Any end play in the worm of this hand-cranked dividing head shows up as slack at the crank. Your part takes that play out and holds the setting.

It goes into the left side of an iron body, in an M20 x 1.5 hole threaded for 14.5 mm from the side face. A loose 12 mm steel ball, carried in the worm's end, bears on it 13.5 mm in from that face. The ball runs 5 mm off the hole's axis. It moves round that axis at the same radius when the worm is swung out of mesh.

A nylon-tipped M6 screw in the body presses on the plug's side, 5.5 mm in from the face, to lock it. The thrust is 670 N, from 20 N m on a wheel of 30 mm pitch radius. The ball turns at hand speed in oil, with coolant outside. The user resets the plug with a screwdriver, and nothing may stand out of the side face. We need 1,500 a year.

The ball has to be pushed up finely and met squarely wherever it stands on its 5 mm circle. So the plug is a plain M20 x 1.5 screw with a flat inner end. Ten degrees of turn move it 0.04 mm. The 1 mm chamfer leaves a flat of 9 mm radius, well outside the ball's circle.

It is 13 mm long, which puts the outer end 0.5 mm inside the body's face. The screwdriver slot there is 2 mm wide and 2 mm deep. It stops short of the thread that the nylon tip grips.

The plug is turned from C45 and blackened, with the slot milled. Under 670 N the ball will mark it: at a hardness of about 2,000 MPa the mark is 670 / 2,000 = 0.34 mm², about 0.01 mm deep. I accept that, because a small turn of the plug takes it up.

The part in CadQuery (millimetres):

```python
"""Thrust plug.

z = 0 is the slotted outer end, 0.5 mm inside the body's side face; z points in, toward the ball.
"""

import cadquery as cq

PLUG_D, PLUG_L, PLUG_SLOT = 20, 13, 2

plug = cq.Workplane("XY").circle(PLUG_D / 2).extrude(PLUG_L).edges("%CIRCLE").chamfer(1)
slot = cq.Workplane("XY").box(
    2 * PLUG_D, PLUG_SLOT, PLUG_SLOT, centered=(True, True, False)
)

result = plug.cut(slot)
```
